A welding robot's steel platform stands on four feet of square tube. This part closes the bottom of each foot and ties it to the concrete floor.
- Foot: tube 100 mm square outside, 5 mm wall, outer corners of radius 10 mm, mild steel. Its length is cut to suit the part.
- Anchor: one M16 floor anchor on the tube's centre line. Its nut is tightened from above with a socket, down inside the tube.
- Nothing may stand out past the tube's sides.
- Load: up to 9 kN upward on one foot when the arm runs into a stop; otherwise mainly the weight of platform and robot.
- Indoors, painted together with the frame.
- 400 a year.

The nut pulls on the middle while the tube holds the edges, so this is a small plate in bending. I take mild steel S235, which welds to the tube, and laser-cut the outline and hole in one go.

For the thickness I treat it as a beam across the tube's 90 mm opening, 94 − 18 = 76 mm wide at the hole. At 10 mm thick, 9,000 × 90 / 4 / (76 × 10² / 6) = 160 MPa, about two thirds of the yield strength.

The plate is 94 mm square with 7 mm corners, so it lies 3 mm inside the tube's outline all round. That step takes the weld, a fillet of 3 mm legs, about the least for a 5 mm wall, and keeps 2 mm of the tube's wall on the plate. On a 98 mm plate the step would be 1 mm, and the same fillet would stand out 2 mm past the tube's sides. The hole is 18 mm, the usual clearance for M16, which also forgives a slightly misplaced anchor.

The part in FreeCAD (millimetres):

```python
"""Anchor plate."""

import FreeCAD as App
import Part
from FreeCAD import Vector

CLEARANCE = {3: 3.4, 4: 4.5, 5: 5.5, 6: 6.6, 8: 9, 10: 11, 12: 13.5, 16: 18}
POST = 100
ANCHOR = dict(side=POST - 6, thick=10, corner=7)  # the weld lies in a step of 3 under the tube's wall


def panel(length, width, thick, radius):
    box = Part.makeBox(length, width, thick, Vector(-length / 2, -width / 2, 0))
    corners = [e for e in box.Edges if e.BoundBox.ZLength > thick / 2]
    return box.makeFillet(radius, corners)


plate = panel(ANCHOR["side"], ANCHOR["side"], ANCHOR["thick"], ANCHOR["corner"])
hole = Part.makeCylinder(CLEARANCE[16] / 2, ANCHOR["thick"] + 2, Vector(0, 0, -1))

result = plate.cut(hole)
Part.show(result)
```
